First gear of the drive that rolls a robot's forearm. It sits on a 0.6 kW servo motor and turns a 75-tooth spur wheel of module 1, 20° pressure angle, 50 mm away.

From the shaft's shoulder: the shaft is 11 mm in diameter and 11.5 long, takes a key 4 wide from 1 to 10.5, and has an M4 thread in its end. The wheel's teeth lie from 0 to 12. The motor is fitted last, from outside, so the gear has to pass a 32 mm opening in the housing.

Expect 2.2 N m at peak, 4,500 rpm and constant reversing, in grease. Backlash of the pair: 0.04 mm. One per robot, 400 robots a year.

Centres of 50 mm and 75 teeth leave 25 teeth for this gear, a ratio of 3. Its tip diameter is 27, so it follows the motor through the 32 mm opening.

The length of 12 matches the wheel's face. It also leaves the gear 0.5 proud of the shaft's end, so that the end screw's washer pulls it against the shoulder.

Loads are small: 2.2 / 0.0125 = 176 N at the teeth. On the key's straight 5.5 mm the pressure is 2,200 / 5.5 / (5.5 x 1.5) = 48 MPa. From keyway to tooth root 3.7 mm remain, so the bore can take the full shaft without a hub.

Wear decides the material, as the fastest mesh of the drive must keep its 0.04 mm. Hence 16MnCr5, turned, hobbed, broached, carburised and ground.

The model, in CadQuery:

```python
"""Motor pinion."""

import math
import cadquery as cq


def polar(radius, angle):
    return radius * math.cos(math.radians(angle)), radius * math.sin(math.radians(angle))


KEY = (4, 2.5, 1.8)  # DIN 6885: width, depth in shaft and in hub
LEAD_IN = 0.5
BACKLASH = 0.04
SHAFT = 11
MODULE, COUNT, WIDTH = 1, 25, 12


def tooth_gap(module, count):
    """(radius, half angle) at three points up a gap's flank: a 20 degree involute with half of the pair's backlash."""
    pitch_r = module * count / 2
    base_r = pitch_r * math.cos(math.radians(20))
    involute = lambda r: math.tan(math.acos(base_r / r)) - math.acos(base_r / r)
    half = (math.pi * module + BACKLASH) / 4 / pitch_r - involute(pitch_r)
    return [(r, math.degrees(half + involute(r))) for r in (max(base_r, pitch_r - 1.25 * module), pitch_r, pitch_r + 1.25 * module)]


def gap_solid(module, count, width):
    """The gap between two spur teeth, on +x."""
    flank, root_r = tooth_gap(module, count), module * (count / 2 - 1.25)
    left, right = ([polar(r, way * angle) for r, angle in flank] for way in (1, -1))
    floor = [polar(root_r, way * flank[0][1]) for way in (1, -1)]
    return (
        cq.Workplane("XY")
        .moveTo(*left[0])
        .threePointArc(left[1], left[2])
        .lineTo(*right[2])
        .threePointArc(right[1], right[0])
        .lineTo(*floor[1])
        .lineTo(*floor[0])
        .close()
        .extrude(width)
    )


# The blank, with a lead-in on every edge
gear = (
    cq.Workplane("XY")
    .circle(MODULE * (COUNT + 2) / 2)
    .circle(SHAFT / 2)
    .extrude(WIDTH)
    .edges("%CIRCLE")
    .chamfer(LEAD_IN)
)

# Spur teeth; one stands on +x
gap = gap_solid(MODULE, COUNT, WIDTH)
for k in range(COUNT):
    gear = gear.cut(gap.rotate((0, 0, 0), (0, 0, 1), (k + 0.5) * 360 / COUNT))

# The hub's keyway, on +x
key_width, _, key_depth = KEY
keyway = cq.Workplane("XY").box(SHAFT / 2 + key_depth, key_width, WIDTH, centered=(False, True, False))

result = gear.cut(keyway)
```
